A drone's battery is strapped on top of its upper deck and must not slide in a hard landing. This piece lies between the pack and a 2 mm spacer, which will copy its outline.

1. Pack: 109.5 x 34 x 28 mm, 218 g, roughly centred on the deck with its length across the craft (x).
2. Deck: 72 mm square. A 20 mm wide strap passes down through slots that begin 17 mm in front of and behind the centre.
3. Deck screws at x ±24.5, y −16 mm have heads 5.7 mm across and 1.65 mm high. With the pack off, a key must reach them past this piece and the spacer.
4. Load: five times the pack's weight sideways, about 11 N.
5. Indoor use, with frequent battery changes.
6. 1,500 a year.

Grip comes from the material: EPDM rubber sheet, 2 mm thick and self-adhesive underneath. With friction of about 0.5, the strap has to press with 11 / 0.5 = 22 N, which a hand-tightened strap gives.

The outline is 68 x 33 mm. It stays inside the 72 mm deck, and 0.5 mm clear of the strap slots. Two notches, 7 mm wide, leave the screw heads open to the key.

Two windows of 26 x 18 mm take out about 920 mm², or some 2 g of rubber. A 5 mm bar stays between them under the strap, and 3.5 mm remains between notch and window. Everything is a plain through-cut with rounded corners, so one steel-rule die cuts it in a stroke.

CAD program (build123d, mm):

```python
"""Battery pad."""

from build123d import *

SHEET = 2
CENTRE_POSTS = [(19, 30), (-19, 30), (-24.5, -16), (24.5, -16)]
BATTERY_PAD, HEAD_NOTCH = (68, 33, 3), (7, 7, 2.5)
PAD_WINDOW, PAD_WINDOW_PITCH = (26, 18, 3), 31

with BuildPart() as part:
    with BuildSketch():
        RectangleRounded(*BATTERY_PAD)
        with Locations(*CENTRE_POSTS[2:]):
            RectangleRounded(*HEAD_NOTCH, mode=Mode.SUBTRACT)
        with GridLocations(PAD_WINDOW_PITCH, 0, 2, 1):
            RectangleRounded(*PAD_WINDOW, mode=Mode.SUBTRACT)
    extrude(amount=SHEET)

result = part.part
```
